- Carries a welding robot's arm and turns it ±170° on the base; 400 a year.
- Datum: turning axis at floor level, x forward, y left.
- Turning drive below: joint face z 204, 180 mm pilot, sixteen M8 on 204 mm. Its 130 mm square motor stands inside up to z 375 and must lift out. The base's rim is at z 202.
- Shoulder drive, axis across at x 170, z 505: reducer pilot 190 mm, sixteen M8 on 204 mm, flange seat y −41; motor face y 15, pilot 110 mm, four M8 on 145 mm.
- Spool carrier: M8 at x −42, 20 and 82, z 258, face y 115.
- Turning stop: two M10 at x 177, y ±20. Two shoulder stops at radius 119 from the shoulder axis.
- Cables rise at x −132 and leave on the right into a 36 mm conduit.
- Loads: 1,960 N·m at the shoulder, 1,700 N·m in turning, arm of 75 kg.

The shoulder drive overhangs the turning axis by 170 mm and pushes back with up to 1,960 N·m, so stiffness comes first. Ductile iron is more than twice as stiff as aluminium, and this close to the axis its weight costs the turning drive little. Sand casting with two cores makes disc, body and shoulder ring in one piece.

The body is a hollow box with 10 mm walls, 8.5 mm where the front leans, and flat sides 224 mm apart. It leans forward from the disc to the ring. An open well above the motor lets it lift out, and a second opening at the rear admits the cables.

Reducer and motor must share one axis. A bore through the wall between them is therefore cut in line with the reducer's seat, and the motor's seat is centred on it.

Raised pads for spool carrier and cable outlet limit the milling to small faces. Dowels beside the stops' screws take the shear.

The model, in build123d:

```python
"""Turntable. J1 is the turning drive, J2 the shoulder drive."""

import functools
import math
from collections import namedtuple
from build123d import *

SHOULDER_AHEAD, SHOULDER_HIGH = 170, 505
CARRIER_SIDE = 95  # from the middle plane to the output face of J2
STOCK = 3  # on the machined faces of castings
DRAFT = 1.5
LEAD_IN = 0.8
FLIP = Rot(180, 0, 0)
NEAR, FAR, AHEAD = Rot(90, 0, 0), Rot(-90, 0, 0), Location(Plane.YZ)  # z toward -y, +y and +x
SHOULDER = Pos(SHOULDER_AHEAD, 0, SHOULDER_HIGH)
ON_ARM = Pos(0, -CARRIER_SIDE, 0) * FAR
J2_UNIT = SHOULDER * ON_ARM
PITCH = {3: 0.5, 4: 0.7, 5: 0.8, 6: 1, 8: 1.25, 10: 1.5, 12: 1.75, 16: 2}
Holes = namedtuple("Holes", "kind d depth places blind sink pitch", defaults=(False, None, None))
Seat = namedtuple("Seat", "place steps")  # a stepped bore: (diameter, depth) from its mouth inward


def polar(radius, angle):
    return radius * math.cos(math.radians(angle)), radius * math.sin(math.radians(angle))


def ring(pitch_circle, count, start=0):
    return [polar(pitch_circle / 2, start + k * 360 / count) for k in range(count)]


def corners(x, y):
    return [(x, y), (-x, y), (-x, -y), (x, -y)]


def both_sides(points):
    """A closed outline from its upper half."""
    return [*points, *[(p[0], -p[1], *p[2:]) for p in reversed(points) if p[1]]]


def spots(frame, points, z=0, flip=False):
    return [frame * Pos(x, y, z) * (FLIP if flip else Pos()) for x, y in points]


def tapped(d, depth, places, blind=True, pitch=None):
    return Holes("tap", d, depth, places, blind, None, pitch or PITCH[d])


def reamed(d, depth, places, blind=True):
    return Holes("ream", d, depth, places, blind)


def core_hole(holes):
    """Diameter and depth of the drill that goes before a tap."""
    return round((holes.d - holes.pitch) * 10 + 0.1) / 10, holes.depth + 2 * holes.pitch


def outline(points):
    """A polygon; a third number rounds that corner or, if negative, chamfers it."""
    with BuildSketch() as sketch:
        Polygon(*[p[:2] for p in points], align=None)
        for x, y, size in [p for p in points if len(p) > 2 and p[2]]:
            corner = sketch.vertices().sort_by_distance((x, y, 0))[0]
            fillet(corner, size) if size > 0 else chamfer(corner, -size)
    return sketch.sketch


def oblong(x0, x1, y0, y1, radius=0):
    return outline([(x0, y0, radius), (x1, y0, radius), (x1, y1, radius), (x0, y1, radius)])


def discs(d, points=((0, 0),)):
    with BuildSketch() as sketch:
        with Locations(*points):
            Circle(d / 2)
    return sketch.sketch


def inset(sketch, by):
    with BuildSketch() as smaller:
        add(Face(sketch.face().outer_wire().offset_2d(-by)))
    return smaller.sketch


def revolved(profile, place=Pos()):
    """A profile of (radius, height), turned about the z of place."""
    with BuildPart() as body:
        revolve(Plane.XZ * outline(profile), Axis.Z)
    return place * body.part


def prism(sketch, z0, z1, place=Pos(), draft=0, edge=0):
    """The sketch from z0 to z1, narrowing by draft, its far edge rounded."""
    with BuildPart() as body:
        extrude(sketch, abs(z1 - z0), dir=(0, 0, 1), taper=draft)
        if body.part.center().Z * (z1 - z0) < 0:
            mirror(about=Plane.XY, mode=Mode.REPLACE)
        if edge:
            fillet(body.faces().sort_by(Axis.Z)[-1 if z1 > z0 else 0].edges(), edge)
    return place * Pos(0, 0, z0) * body.part


def parted(sketch, z0, z1, place=Pos(), edges=(0, 0), draft=DRAFT):
    """A cast body that narrows both ways from its parting at z = 0."""
    with BuildPart() as body:
        add(prism(sketch, 0, z0, draft=draft, edge=edges[0]))
        add(prism(sketch, 0, z1, draft=draft, edge=edges[1]))
    return place * body.part


def blend(shape, radius):
    """Adds a boss or rib, with a fillet at its root."""
    add(shape)
    fillet(edges(Select.NEW), radius)


def hole_shape(holes):
    r, depth = holes.d / 2, holes.depth
    over = holes.sink[1] if holes.sink else 0.5
    mouth = [(0, over), (holes.sink[0] / 2, over), (holes.sink[0] / 2, 0), (r, 0)] if holes.sink else [(0, over), (r, over)]
    if not holes.blind:
        return revolved([*mouth, (r, -depth - 0.5), (0, -depth - 0.5)])
    d, deep = core_hole(holes) if holes.kind == "tap" else (holes.d - 0.08, depth + 1)
    return revolved([*mouth, (r, -depth), (d / 2, -depth), (d / 2, -deep), (0, -deep - d / 2 * math.tan(math.radians(20)))])


def drill(*table):
    add([place * shape for holes in table for shape in [hole_shape(holes)] for place in holes.places], mode=Mode.SUBTRACT)


def bore(*seats):
    for seat in seats:
        profile, top = [(0, STOCK + 1), (seat.steps[0][0] / 2 + LEAD_IN, STOCK + 1)], 0
        for d, depth in seat.steps:
            profile += [(d / 2 + LEAD_IN, -top), (d / 2, -top - LEAD_IN), (d / 2, -depth)]
            top = depth
        add(revolved([*profile, (0, -top)], seat.place), mode=Mode.SUBTRACT)


def cored(seat, reach=25, through=True):
    """The core that leaves stock in a seat, with its print."""
    profile, top = [(0, reach), (seat.steps[0][0] / 2 - STOCK, reach - 2)], None
    for k, (d, depth) in enumerate(seat.steps):
        floor = -depth - 1 if through and k == len(seat.steps) - 1 else STOCK - depth
        profile += [(d / 2 - STOCK, top)] * (top is not None) + [(d / 2 - STOCK, floor)]
        top = floor
    return revolved([*profile, (0, top)], seat.place)


def face_off(sketch, z, place=Pos(), height=STOCK + 1):
    add(prism(sketch, z, z + height, place), mode=Mode.SUBTRACT)


DOWEL_D = 10
STOP_DOWEL_IN = 20
ARM_DOWEL_D = 8
PLUG_D = 10
PLUG_PITCH = 1
EYE_THREAD, EYE_SHANK = 10, 17  # DIN 580 M10
CAST_GROMMET = 32  # the hole for a split grommet in a cast wall; the leads pass through it with their plugs on
GLAND_HOLES = corners(20, 20)
HARNESS_SHELL = 40
END_SCREW = 6  # in the shafts that carry an input gear
Servo = namedtuple("Servo", "name side pilot pilot_high pitch_circle screw plate shaft shaft_length key stator brake encoder grams plug end_screw", defaults=(None, None))
SERVO_1500 = Servo("AC servo motor 1.5 kW, 6 N m, 3500 rpm at most, 220 V, flange 130", 130, 110, 5, 145, 8, 14, 22, 55, 6, 100, 35, 30, 8000, end_screw=(END_SCREW, 14))
SERVO_2600 = SERVO_1500._replace(name="AC servo motor 2.6 kW, 10 N m, 3500 rpm at most, 220 V, flange 130", stator=135, grams=11000)


def servo_holes(servo):
    return ring(servo.pitch_circle, 4, 45)


Cycloidal = namedtuple("Cycloidal", "name carrier pilot flange flange_from flange_to length pitch_circle bolts bolt motor seal grams dowel")
CLUSTER = [(62, -25.5), (62, -8.5), (62, 8.5), (62, 25.5), (44, 12), (44, -12)]
CLUSTER_ANGLES = (60, 180, 300)
SIZE_80 = Cycloidal("cycloidal reducer, two-stage, size 80, 121 to 1, 784 N m", 160, 190, 222, 30, 54, 84, 204,
                    [polar(r, a + turn) for turn in CLUSTER_ANGLES for r, a in CLUSTER], 10, 110, (40, 62, 7), 13100, [(62, 0)])
CASE_SCREWS = 16
RING_FACE = 7  # from the carrier's face to the face of the housing
MOTOR_WALL, MOTOR_RECESS = 22, 6.5


def stop_dowel_holes(places, d=DOWEL_D):
    return reamed(d, STOP_DOWEL_IN, places)


def case_holes(unit):
    return ring(unit.pitch_circle, CASE_SCREWS, 180 / CASE_SCREWS)


def case_seat(frame, unit):
    return Seat(frame * Pos(0, 0, RING_FACE) * FLIP, [(unit.flange + 2, unit.flange_to - RING_FACE), (unit.pilot, unit.motor - MOTOR_WALL - RING_FACE)])


def motor_seat(frame, unit, servo):
    return Seat(frame * Pos(0, 0, unit.motor), [(servo.pilot, MOTOR_RECESS), (unit.seal[1], MOTOR_RECESS + unit.seal[2] + 0.5), (unit.seal[1] - 8, MOTOR_WALL)])


def datum_bore(frame, unit):
    """The way through the motor's wall. It is bored in line with the case's seat, and the motor's seat is centred on it."""
    return Seat(frame * Pos(0, 0, unit.motor - MOTOR_WALL) * FLIP, [(unit.seal[1] - 8, MOTOR_WALL + STOCK)])


def motor_holes(frame, unit, servo, fill_angle=-15):
    """The threads for the motor, and for the plug through which the reducer is filled."""
    return [tapped(servo.screw, 1.75 * servo.screw, spots(frame, servo_holes(servo), unit.motor)),
            tapped(PLUG_D, MOTOR_WALL, spots(frame, [polar(servo.side / 2 + 14, fill_angle)], unit.motor), False, PLUG_PITCH)]


J1_MARK = Rot(0, 0, -50) * Pos(172, 0, 0)
J1_PIN = 5
OVERRUN = 2
ARM_STOP_SLANT = 25
ARM_STOP_SCREWS = [(1, -15), (1, 15)]
ARM_STOP_DOWEL = [(2, 0)]
J2_RANGE = (-85, 120)
J2_LUG = -36


def arm_stops(frame, radius, *lugs):
    """lugs: the angles at which the arm's lug stands at the ends of the range, each with the way in which it overruns."""
    return [frame * NEAR * Rot(0, 0, angle + way * (OVERRUN + ARM_STOP_SLANT)) * Pos(radius, 0, CARRIER_SIDE - RING_FACE) for angle, way in lugs]


def stop_holes(stops):
    return {"stop": tapped(10, 19, [p for stop in stops for p in spots(stop, ARM_STOP_SCREWS)]),
            "stop dowel": stop_dowel_holes([p for stop in stops for p in spots(stop, ARM_STOP_DOWEL)], ARM_DOWEL_D)}


DISC_R, DISC_LOW, DISC_TOP, DISC_FLOOR = 192, 204, 228, 222
BODY_HALF, BODY_R, BODY_BACK, BODY_WALL = 112, 172, 7, 10
BODY_KNEE, BODY_RAKE, BODY_REAR, STEP_TOP = 292, 32, -150, 451
BODY_SIDE = [(BODY_REAR, 210), (290, 210), (290, 440), (56, 440), (20, STEP_TOP), (-19, STEP_TOP, 6), (-23, 421, 8), (-131, 339, 25), (BODY_REAR, 312, 25)]
SHOULDER_R, SHOULDER_FREE = 130, 136
RING_NEAR, SHOULDER_FAR = CARRIER_SIDE - RING_FACE, SIZE_80.motor - CARRIER_SIDE
SADDLE = [(2, 440), (100, 372), (196, 358), (230, 400), (SHOULDER_AHEAD, SHOULDER_HIGH), (46, 520)]
WELL = [(-122, 290), (70, 290), (70, 431), (54, 461), (42, 465), (42, 545), (-122, 545)]  # the J1 motor and its gear lift out through it
WELL_HALF = 72
TAB_HALF, TAB_OUT, TAB_HOLE, J2_TAB = 17, 15, 8, (10, SHOULDER_R + 7)  # at the zero of J2 a pin passes through this tab into the upper arm
J2_STOP_R = 119
J2_STOPS = arm_stops(SHOULDER, J2_STOP_R, (90 + J2_LUG - J2_RANGE[0], 1), (90 + J2_LUG - J2_RANGE[1], -1))
OUTLET = [(-67, 250, 5), (34, 250, 5), (78, 292, 5), (12, 354, 5), (-67, 307, 5)]  # the harness leaves through this boss
OUTLET_FACE = 170
OUTLET_WALL = 14
OUTLET_HOLES = [(-58, 259), (30, 258), (67, 292), (11, 344), (-58, 302)]
_slant = math.degrees(math.atan2(OUTLET[3][1] - OUTLET[2][1], OUTLET[3][0] - OUTLET[2][0])) - 90
OUTLET_GLAND = NEAR * Pos((OUTLET[2][0] + OUTLET[3][0]) / 2, (OUTLET[2][1] + OUTLET[3][1]) / 2, BODY_HALF - 4) * Rot(0, 0, _slant) * Rot(0, 90 - DRAFT, 0) * Pos(-34, 0, 0)
HOOD_X, HOOD_HALF, HOOD_LOW, HOOD_TOP = -153, 52, 230, 306  # cover over the rising harness
HOOD = Pos(HOOD_X, 0, (HOOD_LOW + HOOD_TOP) / 2) * Rot(0, 0, 180) * AHEAD
HOOD_HOLES = [(-45, -8), (45, -8)]
J2_OUTLET = Pos(55, BODY_HALF, 335) * FAR  # leads of J2
RISER_WAY = (-168, -120, 34, 290)  # from x, to x, half width, top
GRIP, GRIP_FEET = Pos(-132, 0, DISC_FLOOR), [(19, -36), (19, 36)]  # clamp at the top of the harness's loop
DOG_SCREWS, DOG_DOWELS, DOG_HALF, DOG_PAD = [(177, -20), (177, 20)], [(174, -40), (174, 40)], 50, DISC_TOP + 1
DOG_DOWEL_UNDER = 0.02  # the dog's dowels stand in through holes and hang by their fit alone: these take an undersize dowel reamer
EYE_PLACES = spots(Pos(), [(1, -92), (1, 92)], STEP_TOP + 1)  # two legs of the sling; the third goes through the hole in the elbow's gusset, over the centre of gravity
SPOOL_PAD, SPOOL_PAD_Y = (-62, 102, 240, 286), BODY_HALF + 3
SPOOL_HOLES = [(x, 258) for x in (-42, 20, 82)]
J1_SEAT = Seat(Pos(0, 0, DISC_LOW) * FLIP, [(180, DISC_FLOOR - DISC_LOW + 0.5)])
J2_CASE_SEAT, J2_MOTOR_SEAT, J2_DATUM = case_seat(J2_UNIT, SIZE_80), motor_seat(J2_UNIT, SIZE_80, SERVO_2600), datum_bore(J2_UNIT, SIZE_80)
TURNTABLE_HOLES = {
    "J1 case": tapped(8, DISC_FLOOR - DISC_LOW + 3, spots(Pos(), case_holes(SIZE_80), DISC_LOW, True)),
    "J2 case": tapped(8, 18, spots(J2_UNIT, case_holes(SIZE_80), SIZE_80.flange_to, True)),
    "J2 motor": motor_holes(J2_UNIT, SIZE_80, SERVO_2600)[0],
    "J2 fill": motor_holes(J2_UNIT, SIZE_80, SERVO_2600)[1],
    **stop_holes(J2_STOPS),
    "clamp": tapped(5, 9, spots(GRIP, GRIP_FEET)),
    "plate": tapped(5, 10, spots(NEAR, OUTLET_HOLES, OUTLET_FACE)),
    "spool": tapped(8, 13, spots(NEAR, SPOOL_HOLES, -SPOOL_PAD_Y, True), False),
    "mark": reamed(TAB_HOLE, 16, spots(SHOULDER * NEAR, [J2_TAB], 8), False),
    "J1 mark": reamed(J1_PIN, DOG_PAD - DISC_LOW, [J1_MARK * Pos(0, 0, DISC_LOW) * FLIP], False),
    "gland": tapped(5, OUTLET_WALL + 1, spots(OUTLET_GLAND, GLAND_HOLES), False),
    "outlet": Holes("drill", HARNESS_SHELL, OUTLET_WALL + 2, [OUTLET_GLAND]),
    "leads": Holes("drill", CAST_GROMMET, BODY_WALL, [J2_OUTLET]),
    "hood": tapped(5, 16, spots(HOOD, HOOD_HOLES), False),
    "dog": tapped(10, DOG_PAD - DISC_LOW, spots(Pos(), DOG_SCREWS, DOG_PAD), False),
    "dog dowels": reamed(DOWEL_D - DOG_DOWEL_UNDER, DOG_PAD - DISC_LOW, spots(Pos(), DOG_DOWELS, DOG_PAD), False),
    "eyes": tapped(EYE_THREAD, EYE_SHANK + 2, EYE_PLACES),
}


def turntable_shell(wall):
    """The body between disc and shoulder: round in plan, raked forward, flat on both sides."""
    r, side = BODY_R - wall, BODY_HALF + 12
    chord = math.sqrt(r * r - side * side)
    with BuildSketch() as profile:
        add(outline(BODY_SIDE))
        add(discs(2 * SHOULDER_FREE, [(SHOULDER_AHEAD, SHOULDER_HIGH)]), mode=Mode.SUBTRACT)
    with BuildPart() as shell:
        for z in (DISC_FLOOR if wall else DISC_LOW + 8, BODY_KNEE, STEP_TOP + 10):
            ahead = max(z - BODY_KNEE, 0) * math.tan(math.radians(BODY_RAKE))
            with BuildSketch(Plane((-BODY_BACK, 0, z))):
                with BuildLine():
                    ThreePointArc((ahead + chord, -side), (ahead + r, 0), (ahead + chord, side))
                    Line((ahead + chord, side), (-chord, side))
                    ThreePointArc((-chord, side), (-r, 0), (-chord, -side))
                    Line((-chord, -side), (ahead + chord, -side))
                make_face()
        loft(ruled=True)
        add(parted(inset(profile.sketch, wall) if wall else profile.sketch, wall - BODY_HALF, BODY_HALF - wall, NEAR), mode=Mode.INTERSECT)
        if not wall:
            flats = shell.faces().filter_by(Plane.XZ)
            fillet([e for f in flats for e in f.edges() if e.center().Z > DISC_TOP], 4)
    return shell.part


@functools.cache
def turntable_casting():
    near, far = RING_NEAR + STOCK, -SHOULDER_FAR - STOCK
    with BuildPart() as body:
        add(revolved([(0, DISC_LOW - 8), (DISC_R - 7, DISC_LOW - 8), (DISC_R - 4, DISC_LOW + 6), (DISC_R, DISC_LOW + 8, 2), (DISC_R, DISC_TOP + 0.5, 9), (0, DISC_TOP + 0.5)]))
        add(parted(oblong(-DISC_R - 5, DISC_R + 5, DISC_LOW - 5.5, DISC_TOP), -DISC_R - 1, DISC_R + 1, NEAR, draft=1), mode=Mode.INTERSECT)
        add(turntable_shell(0))
        add(parted(discs(2 * SHOULDER_R + 3), far, near, SHOULDER * NEAR, draft=1))
        add(parted(outline(SADDLE), 2 - SHOULDER_FAR, RING_NEAR - 2, NEAR))
        blend(parted(oblong(J2_TAB[0] - TAB_HALF, J2_TAB[0] + TAB_HALF, SHOULDER_R - 10, SHOULDER_R + TAB_OUT, 4), -8, 8, SHOULDER * NEAR), 2)
        blend(prism(outline(OUTLET), BODY_HALF - 4, OUTLET_FACE + STOCK, NEAR, DRAFT), 4)
        blend(prism(oblong(*SPOOL_PAD, 8), 4 - BODY_HALF, -SPOOL_PAD_Y - STOCK, NEAR, 5), 3)
        add(prism(oblong(-HOOD_HALF, HOOD_HALF, -44, 38, 4), -10, 0, HOOD))
        add(prism(outline(both_sides([(150, DOG_HALF), (182, DOG_HALF, 4), (DISC_R - 3, 20, 20)])), DISC_TOP - 10, DOG_PAD))
        add([prism(discs(28), -10, 0, p) for p in EYE_PLACES])
    with BuildPart() as room:
        add(turntable_shell(BODY_WALL))
        add([prism(oblong(-16, 16, -16, 22, 6), -30, 0, p * Rot(0, 0, 0 if p.position.Y > 0 else 180)) for p in EYE_PLACES], mode=Mode.SUBTRACT)
        add(parted(outline([(x, z, 6) for x, z in WELL]), -WELL_HALF, WELL_HALF, NEAR))
        add(parted(oblong(RISER_WAY[0], RISER_WAY[1], DISC_LOW - 30, RISER_WAY[3], 6), -RISER_WAY[2], RISER_WAY[2], NEAR))
        add(prism(inset(outline([p[:2] for p in OUTLET]), OUTLET_WALL + 1), BODY_HALF - 20, OUTLET_FACE + 25, NEAR))
        add(cored(J1_SEAT, 30))
    with BuildPart() as shoulder:
        add(cored(J2_CASE_SEAT, through=False))
        add(prism(discs(J2_MOTOR_SEAT.steps[2][0] - 2 * STOCK), -MOTOR_WALL - STOCK - 1, 25, J2_MOTOR_SEAT.place))
    return body.part, room.part, shoulder.part


body, *cores = turntable_casting()
with BuildPart() as turntable:
    add(body)
    add(cores, mode=Mode.SUBTRACT)
    face_off(discs(2 * DISC_R + 10), 0, J1_SEAT.place, 10)
    face_off(discs(2 * SHOULDER_R + 4), 0, J2_CASE_SEAT.place)
    face_off(discs(2 * SHOULDER_R + 4), 0, J2_MOTOR_SEAT.place)
    face_off(outline(OUTLET), OUTLET_FACE, NEAR)
    face_off(oblong(*SPOOL_PAD), -SPOOL_PAD_Y, NEAR, -STOCK - 1)
    bore(J1_SEAT, J2_CASE_SEAT, J2_DATUM, J2_MOTOR_SEAT)
    drill(*TURNTABLE_HOLES.values())

result = turntable.part
```
